Seeds that a sowing drum did not drop are let go on its right side, and must be caught before they reach the plug trays below. Design the catcher.

Datum is the drum's axis, seen from the front. The drum is 125 mm across. Seeds leave its surface 30 degrees below the horizontal, along 254 mm of its length. Air jets blow outward from 12 degrees above the horizontal and must pass over the catcher.

Two upright brackets face each other 550 mm apart. Each has slots for M5 screws, 82 and 101 mm right of the axis and 33 mm below it; the screws come from outside. A support arm begins 119.5 mm to the right; the brackets slide along it, and so close up on the catcher. Stay less than 70 mm below the axis, where trays pass.

The load is a little seed, in damp air. We build 25 a year.

Seeds fall from 54 mm right of the axis, so the floor runs from about 44 to 117 mm, just short of the arm. It lies 62 mm below the axis.

I fold the tray from 1.5 mm DC01, laser-cut and powder coated, 550 mm long to fit between the brackets. The outer wall is 54 mm high and ends 8 mm below the axis, so the jets pass over it.

Along the drum, a lip folded up 40 degrees keeps seed from rolling out. Its edge stands 3.7 mm off the drum. The end walls are cut back on a slant and then upright, and clear the drum by 6 mm or more.

The folds alone leave the four corners open, by 2.1 mm at the outer wall and up to 3.4 mm at the lip, and small seed would run out there. So I fill each corner over its full height with a bead of neutral silicone, put on after coating and wiped flush outside, where the brackets close up on the end walls.

Each end wall has two 6.4 mm holes for M5 clinch nuts, so the screws go in from outside with nothing to hold inside.

The part in CadQuery (millimetres):

```python
"""Right catch tray. x points right, y to the rear and z up. The floor's underside is z = 0, and the drum's axis lies at
x = 0, z = 62. The brackets' inner faces are y = 3 and y = 553."""

import math

import cadquery as cq

THIN = 1.5
ARM_X = 132
BRACKET_SLOTS = (31, 50)
CATCH_Y0 = 3
CATCH_Y1 = 553
CATCH_Z = -62
CATCH_IN = 44
CATCH_OUT = 117
CATCH_LOW = 54
CATCH_SCREW_Z = -33
Z = cq.Vector(0, 0, 1)


def flange(a, b, t, angle, length):
    """Folds sheet up from the edge a to b of a blank that lies from z = 0 to t, left of that edge, by the angle and
    with the straight length given. The inside radius is one thickness."""
    a, b = cq.Vector(*a), cq.Vector(*b)
    along = b - a
    c, s = math.cos(math.radians(angle)), math.sin(math.radians(angle))

    def bend(radius, turn):
        turn = math.radians(turn)
        return radius * math.sin(turn), 2 * t - radius * math.cos(turn)

    return (
        cq.Workplane(cq.Plane(origin=a, xDir=along.cross(Z), normal=along * -1))
        .moveTo(0, 0)
        .threePointArc(bend(2 * t, angle / 2), bend(2 * t, angle))
        .line(length * c, length * s)
        .line(-t * s, t * c)
        .lineTo(*bend(t, angle))
        .threePointArc(bend(t, angle / 2), (0, t))
        .close()
        .extrude(-along.Length)
    )


high = CATCH_LOW

t, y0, y1, x0, x1 = THIN, CATCH_Y0 + 2 * THIN, CATCH_Y1 - 2 * THIN, CATCH_IN, CATCH_OUT - 2 * THIN
tray = (
    cq.Workplane("XY")
    .box(x1 - x0, y1 - y0, t, centered=False)
    .translate((x0, y0, 0))
    .union(flange((x1, y0), (x1, y1), t, 90, high - 2 * t))
    .union(flange((x0, y1), (x0, y0), t, 40, 8))
    .union(flange((x0, y0), (x1, y0), t, 90, high - 3 * t))
    .union(flange((x1, y1), (x0, y1), t, 90, high - 3 * t))  # silicone, not drawn, fills the corners between the folds
)

# the end walls clear the drum
clearance = (
    cq.Workplane("XZ")
    .polyline([(x0 - 1, 5), (x0, 5), (68, 33), (68, high), (x0 - 1, high)])
    .close()
    .extrude(-(CATCH_Y1 + 5))
)
screws = (
    cq.Workplane("XZ")
    .pushPoints([(ARM_X - x, CATCH_SCREW_Z - CATCH_Z) for x in BRACKET_SLOTS])
    .circle(3.2)
    .extrude(-(CATCH_Y1 + 5))
)

result = tray.cut(clearance).cut(screws)
```
